Design the undriven wheel of a small robot's toothed rubber tread. Distances run outward from the face of the metal carrier that holds its fixed 2.5 mm steel axle. The axle's 4.4 mm head begins at 9.4 mm and keeps the wheel on. The tread is 9 mm wide and 2 mm thick, centred at 6.4 mm, and the axle is 13 mm above the floor. Inside, the tread has two rows of teeth, from 1.1 to 4.1 mm either side of its middle, 1.25 mm high, 1.75 mm wide at the root and 1.1 mm at the tip, 4.69 mm apart when fitted. A cover with a 5.5 mm socket, 2.5 mm deep, presses on the outer end of the hub. The wheel turns at 480 rpm among hair and dust, never oiled, and carries 25 N at worst. Make 300,000 a year.

Running dry on steel calls for acetal, moulded with its bore finished in the tool. The bore is 2.65 mm, 0.15 mm over the axle. The hub is 9 mm long, so 25 N gives only 25 / (2.5 × 9) = 1.1 MPa on average. It leaves 0.2 mm of float at each end.

Axle height less tread thickness sets the rim at 11 mm radius. Sixteen slots round it match the tooth pitch. They are 0.15 mm wider than a tooth on each flank and 0.1 mm deeper. The slots stop at a 2 mm ridge in the middle, which runs between the tooth rows and guides the tread.

A 2 mm web on the carrier's side joins rim and hub. The outer side stays open, so the wheel leaves a simple mould and the 5.6 mm hub stands free for its cover. Under the slots the rim keeps at least 1.05 mm.

The part in build123d (millimetres):

```python
"""Idler wheel. Z runs outward along the axle; the carrier's face is at Z = 15.1."""

import math
from build123d import *

def tan(a): return math.tan(math.radians(a))


WALL = 2.0
DRAFT = 0.7
TREAD_R = 13
TREAD_X = 21.5
BELT_W = 9
BELT_T = 2
BELT_IN, BELT_OUT, RIM_R = TREAD_X - BELT_W / 2, TREAD_X + BELT_W / 2, TREAD_R - BELT_T
WHEEL_SLOTS = 16
LUG_H = 1.25
RIDGE_W = 2
AXLE_D = 2.5
BORE_PLAY = 0.15
HUB_D = 5.6
HUB_IN = 15.3
HUB_OUT = 24.3


def rod(d, z0, z1, at=(0, 0), draft=0, on=Plane.XY):
    """d across at z1, and wider toward z0 by the draft."""
    foot, high = Plane((*tuple(at)[:2], z0), x_dir=(1, 0, 0), z_dir=(0, 0, z1 - z0)), abs(z1 - z0)
    return on.location * (Solid.make_cone(d / 2 + high * tan(draft), d / 2, high, foot) if draft else Solid.make_cylinder(d / 2, high, foot))


def bosses(points, d, z0, z1, draft=DRAFT, on=Plane.XY):
    add([rod(d, z0, z1, p, draft, on) for p in points])


def holes(points, d, z0, z1, draft=0, on=Plane.XY):
    add([rod(d, z0, z1, p, draft, on) for p in points], mode=Mode.SUBTRACT)


def lug_outline(grow=0, sunk=0):
    """A belt tooth on the rim at angle 0."""
    foot, tip, low = 0.85 + grow, 0.55 + grow, RIM_R - LUG_H - sunk
    return Face(Wire.make_polygon([(RIM_R + 0.3, foot + 0.1), (low, tip), (low, -tip), (RIM_R + 0.3, -foot - 0.1)]))


def wheel_body(web):
    """A rim with two rows of slots astride a ridge, a web that ends at the place given, and a hub"""
    inside = RIM_R - 2.5
    with BuildPart() as wheel:
        with BuildSketch(Plane.XZ) as section:
            Polygon((0, BELT_IN), (RIM_R - 0.05, BELT_IN), (RIM_R, TREAD_X), (RIM_R - 0.05, BELT_OUT), (inside + 0.1, BELT_OUT), (inside, web),
                    (HUB_D / 2, web), (HUB_D / 2, HUB_OUT - 0.3), (HUB_D / 2 - 0.3, HUB_OUT), (0, HUB_OUT), align=None)
            fillet([v for v in section.vertices() if abs(v.Y - web) < 0.01], 0.35)
        revolve(axis=Axis.Z)
        for s in (1, -1):
            with BuildSketch(Plane.XY.offset(TREAD_X + s * RIDGE_W / 2)):
                with PolarLocations(0, WHEEL_SLOTS):
                    add(lug_outline(0.15, 0.1))
            extrude(amount=BELT_W / 2, dir=(0, 0, s), mode=Mode.SUBTRACT)
    return wheel.part


def wheel_bore():
    holes([(0, 0)], AXLE_D + BORE_PLAY, HUB_IN - 1, HUB_OUT + 1)


with BuildPart() as wheel:
    add(wheel_body(BELT_IN + WALL))
    bosses([(0, 0)], HUB_D, BELT_IN, HUB_IN, 0)
    wheel_bore()

result = wheel.part
```
